In a stair carrier's 5 mm steel side wall, a sealed ball bearing of 35 x 72 x 17 mm locates the track's drive shaft along its axis, and this part holds it, starting 3 mm inboard of the wall's outer face. The bearing goes in from inboard and sees up to 14 kN radially. A large gear turns close by: the inside of its rim is 119 mm across, and the floor of its recess is 40 mm inboard of the wall's outer face. The wall's hole is 85.2 mm, and 600 are needed a year.

The 5 mm wall is too thin to seat a 17 mm bearing, so a ring is welded into it. It is turned from S355 tube, 85 mm outside and 26 mm long. That leaves 6.5 mm of metal round the 72 mm seat and 17 mm of air to the gear's rim.

A lip 3 mm thick with a 64 mm bore stops the bearing on the outboard side. On the other side a circlip sits in a groove 75 mm across and 2.65 mm wide, with 3.35 mm of ring beyond it. Lip and circlip together fix the shaft in both directions.

Welding would pull a finished seat out of round, so it is finished with a boring head once the ring is in its wall. A 0.6 mm lead-in helps the bearing start.

CAD program (OpenSCAD, mm):

```openscad
// Bearing boss.

$fn = 180;

DRIVE_BEARING = [35, 72, 17];  // 6207
BOSS_D = 85;
BOSS_L = 26;
BOSS_LIP = 3;
BOSS_CORE = 64;
BORE_GROOVE = [75, 2.65];  // DIN 472, 72 x 2.5
LEAD_IN = 0.6;
EDGE = 1;

BOSS_GROOVE_Z = BOSS_LIP + DRIVE_BEARING[2];

// Half the section of the boss, chamfered at both ends, with its stepped bore.
module half_section() {
    outer_r = BOSS_D / 2;
    core_r = BOSS_CORE / 2;
    seat_r = DRIVE_BEARING[1] / 2;

    polygon([
        // outside
        [outer_r - EDGE, 0],
        [outer_r, EDGE],
        [outer_r, BOSS_L - EDGE],
        [outer_r - EDGE, BOSS_L],
        // bore
        [seat_r + LEAD_IN, BOSS_L],
        [seat_r, BOSS_L - LEAD_IN],
        [seat_r, BOSS_LIP],
        [core_r, BOSS_LIP],
        [core_r, LEAD_IN],
        [core_r + LEAD_IN, 0]
    ]);
}

// The section of the retaining ring groove, open to the bore.
module groove_section() {
    translate([BOSS_CORE / 2, BOSS_GROOVE_Z])
        square([(BORE_GROOVE[0] - BOSS_CORE) / 2, BORE_GROOVE[1]]);
}

rotate_extrude()
    difference() {
        half_section();
        groove_section();
    }
```
